Design the backing for a plastic guide pad in the telescopic leg of a 200 t gantry. The pad sits in a window in the leg's wall and rubs on the column inside. Positions count from the pad's centre.

- The pad is 70 mm wide and 110 mm high, with an M12 thread in its middle. It must come out together with this part.
- The wall is 12.7 mm thick, with M12 threads at 62 mm to each side and 32 mm up and down.
- The pad pushes outwards with up to 110 kN.
- Free room on the wall: 95 mm to each side and 170 mm up and down.
- It must be removable from outside with hand tools.
- Indoors; 320 a year.

All of the pad's 110 kN goes through this part into four screws, 27.5 kN each. It works as a short beam between the two columns of screws.

The moment is 55 kN x 44.5 mm = 2.45 kN m. Counting only the 110 mm beside the pad, less the centre hole, a 31.8 mm plate sees 151 MPa. Plate as thin as the leg's wall, 12.7 mm, would see over 900 MPa and bulge, and the column would gain play.

So it is a plain piece of 31.8 mm S355, 180 x 230 mm, which closes the window with a wide margin and fits the free room. The corners are cut off by 45 mm. Five holes of 13.5 mm are drilled once the outline is cut, as they are too narrow for a flame or plasma in plate this thick: four for the wall's screws, and one in the middle for the screw that ties the pad to the plate, so that both come away in one piece.

CAD program (build123d, mm):

```python
"""Pad cover."""

from build123d import *

T32 = 31.75
CLEAR = {3: 3.2, 6: 6.6, 8: 9, 12: 13.5, 16: 17.5, 22: 23, 24: 25}
BOTH = (-1, 1)
PAD_COVER, PAD_COVER_BEVEL = (180, 230), 45
PAD_SCREWS = [(62 * s, 32 * t) for s in BOTH for t in BOTH]


def holes(points, d):
    with Locations(*points):
        Circle(d / 2, mode=Mode.SUBTRACT)


with BuildPart() as part:
    with BuildSketch():
        Rectangle(*PAD_COVER)
        chamfer(vertices(), PAD_COVER_BEVEL)
        holes([(0, 0), *PAD_SCREWS], CLEAR[12])
    extrude(amount=T32 / 2, both=True)

result = part.part
```
